A shaker's tray, carrier and usual load, 255 g together, circle at 2 mm radius and up to 1,200 rpm. This part turns with the drive hub and cancels their pull. There is no balancing at assembly.

Datum: the hub's flange face and shaft axis, with the crank pin towards +y.

- Supply 520 g·mm towards −y, within 10%. This includes 10 g·mm for the pin itself.
- Sit on the 32 mm flange, round a 16 mm hub body; M3 threads at (±9, −9).
- Stay inside 28 mm radius, where fixed parts stand.
- A carrier passes 8.5 mm above the flange; keep 1 mm clear of it, screw heads (2.4 mm high) included.
- Yearly need: 3,000.

To get the most moment from little room, the mass should lie far out and only on the −y side. That makes a half ring. In steel, with 26 mm outer and 8.4 mm inner radius and 6 mm thick, it weighs about 43.5 g with its centre 12 mm from the axis: about 520 g·mm. The outer radius leaves 2 mm to the fixed parts.

It is laser-cut from 6 mm S235 and zinc-plated. The profile repeats closely, but the thickness does not: hot-rolled 6 mm sheet can be about 0.3 mm over. With an outer radius of 26.5 mm, which the room would also allow, such a sheet would make about 580 g·mm, 12% above the 520. The 26 mm radius puts the nominal moment on the 520 and keeps it at 495 to 550 g·mm over 0.3 mm either way, so that no unit needs trimming.

On a plain 6 mm plate the screw heads would end 8.4 mm up, only 0.1 mm under the carrier. Counterbores 1 mm deep and 6.5 mm wide bring them down to 7.4 mm, which leaves 1.1 mm. The holes are drilled and counterbored on the mill, with the depth set from the underside so that 5 mm of steel stays under the heads: 1 mm down from the top of a 6.3 mm sheet, they would clear the carrier by only 0.8 mm. The ring's inner edge clears the hub body by 0.4 mm, and its corners are rounded to 1.5 mm.

The model, in OpenSCAD:

```openscad
// Counterweight.

$fn = 96;

CLEAR_3 = 3.4;
HUB_D = 16;
// balances tray, carrier and the usual load, a rubber block with 96 filled tubes
// on the nominal moment, which leaves the 10% to the sheet's thickness
WEIGHT_R = 26;
WEIGHT_T = 6;
WEIGHT_GRIP = 5;
HEAD_ROOM = 6.5;
WEIGHT_SCREWS = [[-9, -9], [9, -9]];
CORNER_R = 1.5;
eps = 0.01;

module outline() {
    offset(r = CORNER_R) offset(delta = -CORNER_R)
        difference() {
            intersection() {
                circle(r = WEIGHT_R);
                translate([-WEIGHT_R - 1, -WEIGHT_R - 1])
                    square([2 * WEIGHT_R + 2, WEIGHT_R + 1]);
            }
            circle(r = HUB_D / 2 + 0.4);
        }
}

module weight() {
    difference() {
        linear_extrude(height = WEIGHT_T) outline();
        for (p = WEIGHT_SCREWS) translate(p) {
            translate([0, 0, -eps])
                cylinder(d = CLEAR_3, h = WEIGHT_T + 2 * eps);
            // the heads pass under the carrier
            translate([0, 0, WEIGHT_GRIP])
                cylinder(d = HEAD_ROOM, h = WEIGHT_T - WEIGHT_GRIP + eps);
        }
    }
}

weight();
```
